- Job: joins a levelling foot to the steel base plate of a floor-standing screening kiosk.
- Heights from the floor: underside of the 6 mm base plate at 94; lower edge of the skirt that surrounds the base at 45.
- The foot has an M12 stem, threaded from 30 to 80 above the floor at its normal setting. Below 30 the stem widens.
- A thin M12 lock nut, 6 high and 18 across flats, tightens upwards against this part. The fitter reaches it with a flat spanner pushed under the skirt.
- Free room round the stem: 60 across.
- Load: up to 1 kN down, 300 N up.
- Indoors, on floors that are mopped. The base is powder coated after this part is on it.
- 400 a year.

The spanner sets the length, not the load. A short nut under the plate would leave the lock nut high up behind the skirt. I make the boss 50 mm long, so its lower face lies at 44, just below the skirt's edge, and the nut sits in the open.

It is cut from 25 mm bright bar in S235, which welds readily to the base plate, then faced, drilled and tapped on a lathe. Between bar and bore about 360 mm² of steel is left, so 1 kN makes under 3 MPa.

Only the lower 30 mm carry thread, which is plenty for M12. The upper 20 mm are opened to 13 mm, and the stem's tip runs freely there. The kiosk can be lowered by 8 mm before the nut meets the wider part of the stem. The outer edges have 0.5 mm chamfers. The thread is masked while the base is coated.

The part in build123d (millimetres):

```python
"""Foot boss. A weld nut so long that a spanner reaches the foot's lock nut under the skirt. z = 0 is its upper face, on the base plate, and z points down"""

from build123d import *

FOOT_THREAD = 12
FOOT_BOSS_D = 25
FOOT_BOSS_L = 50
FOOT_RELIEF = 20
LOW = (Align.CENTER, Align.CENTER, Align.MIN)
CUT = Mode.SUBTRACT

with BuildPart() as part:
    Cylinder(FOOT_BOSS_D / 2, FOOT_BOSS_L, align=LOW)
    chamfer(part.edges().filter_by(GeomType.CIRCLE), 0.5)
    Hole(FOOT_THREAD / 2)
    Cylinder(FOOT_THREAD / 2 + 0.5, FOOT_RELIEF, align=LOW, mode=CUT)

result = part.part
```
